A small hobby servo turns a desk robot's head through a pair of gears, at half its own speed, and this is the gear on the servo. The shaft has a spline of 4.8 mm with 20 teeth, which stands 3.4 mm above the servo's tower and takes an M2 screw in its end; the driven gear has 20 teeth of module 1.25 and a 20° pressure angle, its axis 19.06 mm away and its face from 0.9 to 4.9 mm above the tower. At stall the servo gives 0.16 N m, and the assembler must be able to see which way the gear points; we need 100 a year, for use indoors.

Half speed against 20 teeth gives 10. So few teeth have thin roots, and the 19.06 mm centres are 0.31 mm more than standard gears need. I use that for a profile shift of 0.25, which moves the teeth outward and leaves a root circle of 10 mm. Over the spline that is a wall of 2.6 mm.

The gear is 5 mm thick and overlaps the driven face by 0.5 mm at each side, so small errors in height cost no contact. The force is 0.16 / 0.00635 = 25 N, for some 20 MPa at the root with a Lewis factor of 0.25.

The splined bore is 3 mm deep. The 3.4 mm shaft bottoms in it and holds the gear 0.4 mm off the tower. The bore is 0.06 mm tight: its fine teeth print blunt, and the servo's spline finishes them.

A groove 0.4 mm deep in the top face is the timing mark. Solid PLA, printed flat with the bore up.

CAD program (CadQuery, mm):

```python
"""Pinion."""

import math
import cadquery as cq

tight = 0.06
module = 1.25
pinion_teeth = 10
pinion_shift = 0.25
backlash = 0.2
pinion_t = 5
tick_r, tick_size = 4.6, (3, 0.8, 0.4)  # timing mark on the pinion: it points along the servo, outward, when the head looks ahead
spline_d, spline_l, spline_teeth, spline_depth = 4.8, 3.4, 20, 0.25
pinion_lift = 0.4  # over the servo's tower
m2_hole = 2.4


def gear(teeth, thickness, shift=0.0):
    """Involute teeth with a pressure angle of 20 degrees; one lies on +x."""
    pressure = math.radians(20)
    pitch_r = module * teeth / 2
    base_r, tip_r, root_r = pitch_r * math.cos(pressure), pitch_r + module * (1 + shift), pitch_r - module * (1.25 - shift)
    half = (module * (math.pi / 2 + 2 * shift * math.tan(pressure)) - backlash / 2) / (2 * pitch_r) + math.tan(pressure) - pressure

    def flank(r, side):
        roll = math.acos(min(base_r / r, 1))
        angle = side * (half - math.tan(roll) + roll)
        return r * math.cos(angle), r * math.sin(angle)

    radii = [base_r + (tip_r - base_r) * k / 5 for k in range(6)]
    tooth = (
        cq.Workplane("XY")
        .moveTo(*flank(root_r - 0.5, 1))
        .lineTo(*flank(base_r, 1))
        .spline([flank(r, 1) for r in radii[1:]], includeCurrent=True)
        .threePointArc((tip_r, 0), flank(tip_r, -1))
        .spline([flank(r, -1) for r in radii[-2::-1]], includeCurrent=True)
        .lineTo(*flank(root_r - 0.5, -1))
        .close()
        .extrude(thickness)
    )
    body = cq.Workplane("XY").circle(root_r).extrude(thickness)
    for k in range(teeth):
        body = body.union(tooth.rotate((0, 0, 0), (0, 0, 1), 360 * k / teeth))
    return body


def spline_outline(d):
    """The servo's output: 20 teeth, 4.8 across."""
    points = []
    for k in range(2 * spline_teeth):
        r, angle = d / 2 - k % 2 * spline_depth, math.pi * k / spline_teeth
        points.append((r * math.cos(angle), r * math.sin(angle)))
    return cq.Workplane("XY").polyline(points).close()


tick = (
    cq.Workplane("XY")
    .box(*tick_size, centered=(True, True, False))
    .translate((-tick_r, 0, pinion_t - tick_size[2]))
)

pinion = (
    gear(pinion_teeth, pinion_t, pinion_shift)
    .cut(spline_outline(spline_d - tight).extrude(spline_l - pinion_lift))  # the teeth print blunt, and the servo's spline finishes them
    .cut(cq.Workplane("XY").circle(m2_hole / 2).extrude(pinion_t))
    .cut(tick)
)

result = pinion
```
